A tail flap on a swimming robot turns ±45° on a 4.9 mm stainless pin, and needs plain bearings that run in fresh water without grease. They sit in a printed nylon knuckle 9.5 mm long and 13 mm across, with a reamed 7 mm bore, one from each end. The flap's fork straddles the knuckle with 11.7 mm between its ears, centred on it, and may push sideways either way. A hand may press on the flap with 30 N, 37.5 mm outboard of the knuckle's middle, while the drive pushes back with 28 N, 12 mm inboard of it; the pair has to carry that tilting moment too. The yearly need is 40.

Acetal runs well on stainless steel when wet, and it swells far less in water than nylon. Forty a year are quickly turned from bar.

The body is 4.5 mm long, so two leave 0.5 mm between them in the knuckle and both flanges seat. The flange is 9 mm across and 0.8 mm thick. It keeps the fork off the nylon and leaves 0.3 mm of end play at each side.

Bore and flange together guide the pin over 5.3 mm. The middles of the two bearings are then 5.8 mm apart, so the outer one takes about (30 × 37.5 + 28 × 12) / 5.8 = 252 N. Over 4.9 × 5.3 mm that is 10 MPa, which acetal stands for a passing load.

The outside is 7.08 mm, for a press fit, with a 0.3 mm chamfer to start it. The bore is 5 mm: pressing closes it by less than the 0.1 mm of play, so the pin still turns.

CAD program (CadQuery, mm):

```python
"""Bush. One is pressed into each end of the knuckle's reamed bore; the flanges take the fork's thrust"""

import cadquery as cq

EDGE = 0.3  # the chamfer on turned pieces
BUSH_D = 7
BUSH_BORE = 5
BUSH_L = 4.5
BUSH_FLANGE = (9, 0.8)
BUSH_GRIP = 0.08

bush = (
    cq.Workplane("XY")
    .circle((BUSH_D + BUSH_GRIP) / 2)
    .extrude(BUSH_L)
    .faces(">Z")
    .edges()
    .chamfer(EDGE)
    .union(cq.Workplane("XY").circle(BUSH_FLANGE[0] / 2).extrude(-BUSH_FLANGE[1]))
    .faces(">Z")
    .workplane(origin=(0, 0, 0))
    .hole(BUSH_BORE)
)

result = bush
```
